- Base of the removable mount between an excavator's arm and a grapple's head. Other arms get other mounts, so it must unbolt.
- Datum: the centre of its underside.
- Below: the head's flange, 285 × 400 mm, with 11 mm holes for M10 bolts at x = ±127 mm, y = 0, ±91 and ±182 mm, and at x = ±76 mm, y = ±182 mm. It has an opening of 174 × 270 mm, in which a motor stands to 4 mm below the datum.
- Above: two upright ears are welded on, at x = 85 to 105 mm on each side and 336 mm long in y.
- Worst load: 100 kN up in one ear and 100 kN down in the other. Lifting adds 10 kN.
- Outdoors; paint would be scraped off here.
- 300 a year.

The ears stand inside the outer bolt rows, so the plate bends between them. From an ear's outer face to the bolts is 22 mm. With 100 kN on the plate's 400 mm length, 12 mm of thickness gives 100,000 × 22 / (400 × 12² / 6) = 229 MPa, about two thirds of S355's yield. That steel also welds well to the ears.

The plate has the flange's outline, 285 × 400 mm with 8 mm corners, and its fourteen 11 mm holes. Seven bolts share each ear's pull, at about 14 kN each before prying.

It has no opening of its own. A full plate is stiffer, and it covers the motor against falling rubble. The underside stays flat because the motor's end is only 4 mm away. The mount is zinc plated after welding, which stands up to scraping better than paint.

The model, in CadQuery:

```python
"""Adapter plate."""

import cadquery as cq

M10_HOLE = 11
FLANGE_W = 285
FLANGE_L = 400
ADAPTER_T = 12
BOLT_ROWS, BOLT_PITCH, END_BOLTS = 254, 91, 152

plate = (
    cq.Workplane("XY")
    .box(FLANGE_W, FLANGE_L, ADAPTER_T, centered=(True, True, False))
    .edges("|Z")
    .fillet(8)
    .faces(">Z")
    .workplane(origin=(0, 0, 0))
    .rarray(BOLT_ROWS, BOLT_PITCH, 2, 5)
    .hole(M10_HOLE)
    .faces(">Z")
    .workplane(origin=(0, 0, 0))
    .rarray(END_BOLTS, 4 * BOLT_PITCH, 2, 2)
    .hole(M10_HOLE)
)

result = plate
```
